At the end of a drone's right boom, a sloping tail fin has to be joined to a carbon tube. Take the tube's axis as datum, with x from the wing's leading edge, negative aft.

The tube is 36 diameter and ends at x -1345. A 3 mm cross pin may pass it at x -1229. A thin fairing, 1.15 thick, surrounds it; its crown is cut away behind x -1256, 11 above the axis, and your part fills that opening flush. Outside, the fairing is 45 wide at x -1235, from 37 below the axis to 22 above, and tapers to 5 wide at x -1552. A glass-fibre strip, 14 wide and 0.6 thick, is glued inside along its keel from x -1450 forward; leave 1.4 of height for it.

The fin leans inward at 30.5° from level. Its end is centred 57 above the axis and 26 toward the aircraft's middle. It has a 276 chord with its nose at x -1278, 1 mm skins, and a 16 mm spar tube 55 behind the nose. A 3.2 mm servo cable comes along under the boom tube and goes up into the fin.

At 35 m/s the fin brings about 65 N and 7 N m to this joint. Outdoors, painted. 120 a year.

The shape turns from a boom into a leaning airfoil and has to be hollow for a cable. Printing in PA12 makes it in one piece; a moulding would need a split tool with cores for 120 a year.

Two sleeves, each 36 mm long with a 1.2 mm wall, sit on the tube. The front one is in a 12 mm bulkhead, the rear one in a 4 mm bulkhead in line with the fin's spar. Spaced apart, they hold the foot against tipping. They are glued, and the cross pin sets place and roll.

Above the boom the foot starts upright and bends over to the fin's slope. A spigot reaches 12 mm under the fin's skins, and a 24 mm socket takes the spar. If the socket alone took the 7 N m, the pressure would peak at 6 × 7,000 / (16 × 24²) = 4.6 MPa, which is low for PA12.

An 8 mm lip under the opening's edge gives the fairing a glue face. The cable passes through a 12 × 6 mm slot under the tube and a 14 mm hole at the fin.

The part in CadQuery (millimetres):

```python
"""Fin foot right.

x runs forward from the wing's leading edge, y to the left from the boom's middle plane, z up from the floor: the tube's axis lies at z = 380.
"""

import math
import cadquery as cq

SKIN = 1  # wing and fin skins
BOOM_WALL = 1.15
PRINT_WALL = 1.2
GLUE = 0.2  # bond line under a skin
FIT = 0.15  # bond line round a tube or a rib, and play round a pin in a printed bore
STRIP_ROOM = 1.4
FIN_TOP = ((0, 0), (0.0125, 2.2), (0.05, 4.3), (0.1, 5.8), (0.16, 6.7), (0.23, 7.05), (0.32, 6.76), (1, 0.38))
FIN_BELLY = tuple((u, -z) for u, z in FIN_TOP)
FIN_FOIL = (FIN_TOP, FIN_BELLY)
SPIGOT = 12
FIN_X, FIN_CHORD = -1278, 276
TAIL_Z = 746
KNEE_Y = 113
FIN_SLOPE = 30.5
ROOT_R = 45
FIN_FROM, FIN_LENGTH = 32, 577  # the straight fin, along its slope from the knee, the corner where it meets the tail's flat top
FIN_SPAR = (-55, 0, 16, 14)
FIN_WAY = (-114, 0, 10)
HULL_DRAFT = 1.5  # crown and keel fall away from the seam of the two halves
BOOM_Y = 664
BOOM_KEEL, BOOM_MID = 343, 378  # both run straight from the fin to the front motor
BOOM = ((-1552, 2.5, 383, 398, 390, 2, 2), (-1544, 5, 374, 399, 387, 2.2, 2.2), (-1515, 10, 363, 399, 384, 2.4, 2.4),
        (-1450, 16.5, 353, 399, 381, 2.6, 2.6), (-1350, 21.5, 345, 399, 379, 2.8, 2.8),
        *((x, half, BOOM_KEEL, crown, BOOM_MID, full, 2.8) for x, half, crown, full in (
            (-1235, 22.5, 402, 2.8), (-850, 24.5, 408, 2.8), (-720, 25, 411, 2.8), (-600, 25, 413, 2.8), (-500, 25, 418, 3.2), (-430, 25, 426, 4.5),
            (-380, 25, 438, 7), (-320, 25, 446, 9), (-180, 25, 448, 10), (-80, 25, 473, 12), (-45, 25, 474, 12), (-20, 25, 466, 11), (0, 25, 453, 8),
            (22, 25, 437, 5), (55, 25, 423, 3.5), (110, 25, 415, 2.9), (180, 25, 412, 2.8), (540, 25, 410, 2.8), (615, 25, 410, 2.8))),
        (634, 24.5, 344, 409, 378, 2.7, 2.7), (648, 20.5, 350, 403, 377, 2.5, 2.4), (657, 12, 361, 392, 376, 2.2, 2.1), (660, 3, 372, 380, 376, 2, 2))
FOOT_X, FOOT_SEAT, FOOT_LIP, FOOT_END = -1235, (391, 10, -1256), 8, -1490  # the fin's foot: its bulkhead; height, corner, nose of its seat; its lip: deep, end
BOOM_TUBE, BOOM_TUBE_X = (380, 36, 32), (-1345, 642)  # z, outside, bore: the largest that the cables can pass; ends
CROSS_PIN = (3, 45)
FOOT_SLEEVE = (36, 1.2)
FOOT_BULKHEAD = 4
FOOT_GLUE = 0.45  # bond line round the foot's lip, where the formed wall is thickest
KEEL_WAY = (359.5, 20)


def tan(degrees):
    return math.tan(math.radians(degrees))


def blend(knots, values, s):
    """The value at s on a smooth curve through the given ones that never overshoots them."""
    last = len(knots) - 1
    k = min(max(sum(knot <= s for knot in knots) - 1, 0), last - 1)

    def rate(i):
        return (values[i + 1] - values[i]) / (knots[i + 1] - knots[i])

    def slope(i):
        if i in (0, last):
            return rate(min(i, last - 1))
        a, b = knots[i] - knots[i - 1], knots[i + 1] - knots[i]
        return 3 * (a + b) / ((a + 2 * b) / rate(i - 1) + (2 * a + b) / rate(i)) if rate(i - 1) * rate(i) > 0 else 0

    h = knots[k + 1] - knots[k]
    t = (s - knots[k]) / h
    return ((1 + 2 * t) * (1 - t) ** 2 * values[k] + t * (1 - t) ** 2 * h * slope(k)
            + t * t * (3 - 2 * t) * values[k + 1] + t * t * (t - 1) * h * slope(k + 1))


def solve(rising, low, high):
    """Where a rising function passes zero."""
    for _ in range(40):
        middle = (low + high) / 2
        low, high = (middle, high) if rising(middle) < 0 else (low, middle)
    return low


def spline(points):
    """The sections of a loft share their knots."""
    return cq.Edge.makeSpline(list(points), parameters=list(range(len(points))))


def closed(points, *corners):
    """A smooth curve through the points, closed by straight lines over the corners."""
    rest = [points[-1], *corners, points[0]]
    return cq.Wire.assembleEdges([spline(points), *(cq.Edge.makeLine(a, b) for a, b in zip(rest, rest[1:]))])


def between(x0, x1, z0=-1000, z1=1000):
    return cq.Workplane("XY", origin=(x0, 0, z0)).box(x1 - x0, 2000, z1 - z0, centered=(False, True, False))


def foil_height(side, u):
    (u0, z0), (_, z1) = side[-2:]
    rate = (z1 - z0) / (1 - u0)
    if u >= u0:
        return (z0 + rate * (u - u0)) / 100
    table = (*side[:-1], (u0 + 0.01, z0 + rate * 0.01))
    return blend([math.sqrt(p[0]) for p in table], [p[1] for p in table], math.sqrt(u)) / 100


def foil_point(side, chord, u, inset=0):
    """A point (x, z) of one side, or of the line that lies inset under it."""
    if u == 0:
        return cq.Vector(-inset, 0, 0)
    rate = (foil_height(side, u + 1e-5) - foil_height(side, u - 1e-5)) / 2e-5
    normal = cq.Vector(rate, 1, 0).normalized() * math.copysign(1, side[1][1])
    return cq.Vector(-u * chord, foil_height(side, u) * chord, 0) - normal * inset


def foil_points(side, chord, inset=0, end=1):
    """From the nose over the curved part, and last the end of the straight run, if it gets so far."""
    curved = min(end, side[-2][0])
    return [foil_point(side, chord, curved * (k / 14) ** 2, inset) for k in range(15)] + [foil_point(side, chord, end, inset)] * (end > curved)


def foil_wire(foil, chord, inset=0, end=1):
    """A whole section in the XY plane, with its nose at the origin."""
    top, belly = (foil_points(side, chord, inset, end) for side in foil)
    return closed(belly[-2:0:-1] + top[:-1], top[-1], belly[-1])


def hull_knots(rows):
    knots = [0]
    for a, b in zip(rows, rows[1:]):
        knots.append(knots[-1] + math.hypot(b[0] - a[0], 3 * max(abs(v - u) for u, v in zip(a[1:4], b[1:4]))))
    return knots


def hull_row(rows, s):
    knots = hull_knots(rows)
    return tuple(blend(knots, column, s) for column in zip(*rows))


def hull_station(rows, x):
    return solve(lambda s: hull_row(rows, s)[0] - x, 0, hull_knots(rows)[-1])


def hull_point(rows, s, t):
    """The left side of a hull: s along it, t from -1 at the keel over 0 at the widest line to 1 at the crown."""
    x, half, keel, crown, mid, above, below = hull_row(rows, s)
    v, n = 2 * abs(t) - 1, above if t > 0 else below
    angle = math.pi / 4 * (1 + 0.6 * v + 0.4 * v**3)
    c, h = math.cos(angle), math.sin(angle)
    r = (abs(c) ** n + h**n) ** (-1 / n)
    y, height = half * r * c, (crown if t > 0 else keel) - mid
    return cq.Vector(x, y, mid + (height - math.copysign(tan(HULL_DRAFT), height) * y) * r * h)


def hull_normal(rows, s, t):
    around = hull_point(rows, s, t + 1e-4) - hull_point(rows, s, t - 1e-4)
    return around.cross(hull_point(rows, s + 0.1, t) - hull_point(rows, s - 0.1, t)).normalized()


def hull_side(rows, s, inset=0):
    """Points from keel to crown, inset under the surface."""
    points = []
    for k in range(33):
        t = -1 + 2 * k / 32
        p = hull_point(rows, s, t) - hull_normal(rows, s, t) * inset
        points.append(cq.Vector(p.x, p.y * (abs(t) < 1), p.z))
    return points


def hull(rows, x0, x1, inset=0):
    """A whole hull from x0 to x1."""
    s0, s1 = hull_station(rows, x0), hull_station(rows, x1)
    count, wires = min(max(round((s1 - s0) / 16), 6), 90), []
    for k in range(count + 1):
        side = hull_side(rows, s0 + (s1 - s0) * k / count, inset)
        if k in (0, count):
            side = [cq.Vector(side[16].x, p.y, p.z) for p in side]
        wires.append(cq.Wire.assembleEdges([spline(side), spline([cq.Vector(p.x, -p.y, p.z) for p in side[::-1]])]))
    return cq.Workplane(obj=cq.Solid.makeLoft(wires))


def keel_strip(x):
    """What a frame gives up to the strip along the keel."""
    keel = hull_point(BOOM, hull_station(BOOM, x), -1).z
    return between(x - SPIGOT, x + SPIGOT, z1=keel + BOOM_WALL + STRIP_ROOM)


# The straight fin, seen from the boom's middle plane
FIN = cq.Location((FIN_X, KNEE_Y - BOOM_Y, TAIL_Z), (1, 0, 0), -FIN_SLOPE) * cq.Location((0, FIN_FROM, 0))


def fin_section(y):
    """Where a section of the straight fin lies; its z points up the fin."""
    return FIN * cq.Location((0, y, 0), (1, 0, 0), 90)


def panel_plug(spar):
    """The end of a printed piece that is glued into a panel: a wall, a spigot under the skins, and a socket for the spar"""
    wall = (
        cq.Workplane("XY")
        .add(foil_wire(FIN_FOIL, FIN_CHORD, 0.7, 0.9))
        .toPending()
        .moveTo(*FIN_WAY[:2])
        .circle(7)
        .extrude(-2)
    )
    spigot = (
        cq.Workplane("XY")
        .add(foil_wire(FIN_FOIL, FIN_CHORD, SKIN + GLUE, 0.74))
        .add(foil_wire(FIN_FOIL, FIN_CHORD, SKIN + GLUE + PRINT_WALL, 0.73))
        .toPending()
        .extrude(SPIGOT)
    )
    socket = (
        cq.Workplane("XY")
        .moveTo(*spar[:2])
        .circle(spar[2] / 2 + 2)
        .circle(spar[2] / 2 + FIT)
        .extrude(2 * SPIGOT)
    )
    return wall.union(spigot).union(socket)


def fin_root(inset, end):
    """The fin's foot: it rises upright out of the boom, with a fillet at its nose, and bends over to the fin's slope."""
    turn = 90 - FIN_SLOPE
    start = TAIL_Z - (BOOM_Y - KNEE_Y) * tan(FIN_SLOPE) - ROOT_R * tan(turn / 2)
    sections = [(cq.Location((FIN_X, 0, start - 15)), 24, 28, 0.85)]
    for k, (nose, tail) in enumerate(((20, 4), (6, 0), (1, 0), (0, 0))):
        bend = cq.Location((FIN_X, -ROOT_R, start), (1, 0, 0), turn * k / 4)
        sections.append((bend * cq.Location((0, ROOT_R, 0)), nose, tail, 1))
    sections.append((fin_section(FIN_LENGTH - bool(inset)), 0, 0, 1))
    wires = []
    for at, nose, tail, share in sections:
        chord = FIN_CHORD + nose - tail
        foil = tuple(tuple((u, z * share * FIN_CHORD / chord) for u, z in side) for side in FIN_FOIL)
        wires.append(foil_wire(foil, chord, inset, end).moved(at * cq.Location((nose, 0, 0))))
    return cq.Workplane(obj=cq.Solid.makeLoft(wires))


FOOT_PIN_X = FOOT_X + SPIGOT / 2


def foot_seat(gap=0):
    """What the fin's foot takes out of the boom's crown; its edge lies where the fin rises from the boom."""
    level, corner, nose = FOOT_SEAT
    return (
        cq.Workplane("XY", origin=(nose - gap - 400, 0, level + gap))
        .box(400, 120, 200, centered=(False, True, False))
        .edges("|Y")
        .fillet(corner - gap)
    )


def boom_filling(x0, x1, glue=GLUE):
    return hull(BOOM, x0 - 10, x1 + 10, BOOM_WALL + glue).intersect(between(x0, x1))


def make_fin_foot_left():
    """Rises out of the boom's crown, with a lip for the shells. It sits on the boom's tube with two sleeves, each in a bulkhead."""
    spar_x, (length, wall), front, lining = FIN_X + FIN_SPAR[0], FOOT_SLEEVE, FOOT_X + SPIGOT, BOOM_WALL + FOOT_GLUE
    bulkheads = between(spar_x - FOOT_BULKHEAD / 2, spar_x + FOOT_BULKHEAD / 2).union(between(FOOT_X, front + 1))

    foot = hull(BOOM, BOOM[0][0], front).union(fin_root(0, 1)).intersect(foot_seat(GLUE))

    # lip and bulkheads
    below_lip = between(FOOT_END - 1, front + 1, z1=FOOT_SEAT[0] - FOOT_LIP).cut(bulkheads)
    foot = foot.union(boom_filling(FOOT_END, front, FOOT_GLUE).cut(below_lip))

    # hollow between the bulkheads
    boom_room = hull(BOOM, FOOT_END - 25, FOOT_X + 5, lining + PRINT_WALL)
    fin_room = fin_root(PRINT_WALL + 0.3, 0.85).intersect(between(-2000, -1000, z0=FOOT_SEAT[0] + 1.5))
    for room in (boom_room, fin_room):
        foot = foot.cut(room.cut(bulkheads))

    foot = foot.union(panel_plug(FIN_SPAR).val().moved(fin_section(FIN_LENGTH)))

    # sleeves on the boom's tube
    for x in (front - length, BOOM_TUBE_X[0]):
        foot = foot.union(
            cq.Workplane("YZ", origin=(x, 0, BOOM_TUBE[0])).circle(BOOM_TUBE[1] / 2 + FIT + wall).extrude(length)
        )

    # bore for the tube, and the way along the keel
    foot = foot.cut(
        cq.Workplane("YZ", origin=(front, 0, 0))
        .moveTo(0, BOOM_TUBE[0])
        .circle(BOOM_TUBE[1] / 2 + FIT)
        .moveTo(0, KEEL_WAY[0] - 3)
        .slot2D(12, 6)
        .extrude(BOOM_TUBE_X[0] - front - 1)
    )
    for x in (spar_x, FOOT_PIN_X):
        foot = foot.cut(keel_strip(x))

    # A pin through the boom's tube, in its neutral axis, sets a fitting's place and roll.
    return foot.cut(
        cq.Workplane("XZ", origin=(FOOT_PIN_X, 0, BOOM_TUBE[0]))
        .circle((CROSS_PIN[0] + 0.2) / 2)
        .extrude((CROSS_PIN[1] + 20) / 2, both=True)
    )


result = make_fin_foot_left().mirror("XZ")
```
